- One of two upright members that hold up the head of a robot in front of its laser scanner.
- It stands on a foot plate at z = 0, and the head's floor lies on it at z = 316.
- Angle brackets hold it, in front and behind at the foot and behind at the top. Each has a hole for an M5 bolt 19 mm from the end, on a line that runs fore and aft.
- The scanner's axis is 148 mm behind the member's middle and 48 mm to the side. Seen from there, it may hide 10° at most.
- Load: half of a 3 kg head, and half of a 30 N level push that acts at z = 407. Struts at the sides may help, but don't count on them.
- Two cables are tied along it.
- 10 a year; the workshop saws and drills.

The scanner's view limits the width. A 25 mm square section would hide 11.6° from that axis, and a 19.05 mm one hides 8.8°. I take square tube of that size in 6063-T6, because the brackets need flat faces.

The push bends it most at the lower bolt hole: 15 N x 388 mm = 5,820 N mm. With the 5.5 mm hole taken out of both walls the section modulus is 690 mm³, so the stress is 8.4 MPa. Strength would allow a much thinner wall. I still choose 3.175 mm, since the bolts clamp right across the hollow tube and a thin wall would be drawn in.

The work suits a plain workshop: saw to 316 mm, then drill one hole through both walls 19 mm from each end. Anodising keeps it bright and clean. The cables need no holes, as ties go round the outside.

The part in build123d (millimetres):

```python
"""Post."""

from build123d import *

PERF_T = 1.9
PLATE = 3.04
CLEAR = {3: 3.4, 4: 4.5, 5: 5.5, 6: 6.6}  # ISO 273, medium
UPPER_Z = 359
HEAD_Z = 838
SEAM_POST_L = 152
DECK_FRAME_Z = UPPER_Z + SEAM_POST_L / 2
DECK_Z = DECK_FRAME_Z + PLATE + PERF_T
HEAD_FLOOR_Z = HEAD_Z - SEAM_POST_L / 2 - PLATE
NECK_H = HEAD_FLOOR_Z - DECK_Z
BRACKET_HOLE = 19
POST_W = 19.05
POST_CORNER = 1
POST_WALL = 3.175  # 1/8 inch, which the bolts don't crush
POST_L = NECK_H - PLATE

with BuildPart() as post:
    with BuildSketch():
        RectangleRounded(POST_W, POST_W, POST_CORNER)
        Rectangle(POST_W - 2 * POST_WALL, POST_W - 2 * POST_WALL, mode=Mode.SUBTRACT)
    extrude(amount=POST_L)
    with Locations([Pos(0, 0, z) * Rot(90, 0, 0) for z in (BRACKET_HOLE, POST_L - BRACKET_HOLE)]):
        Hole(CLEAR[5] / 2)

result = post.part
```
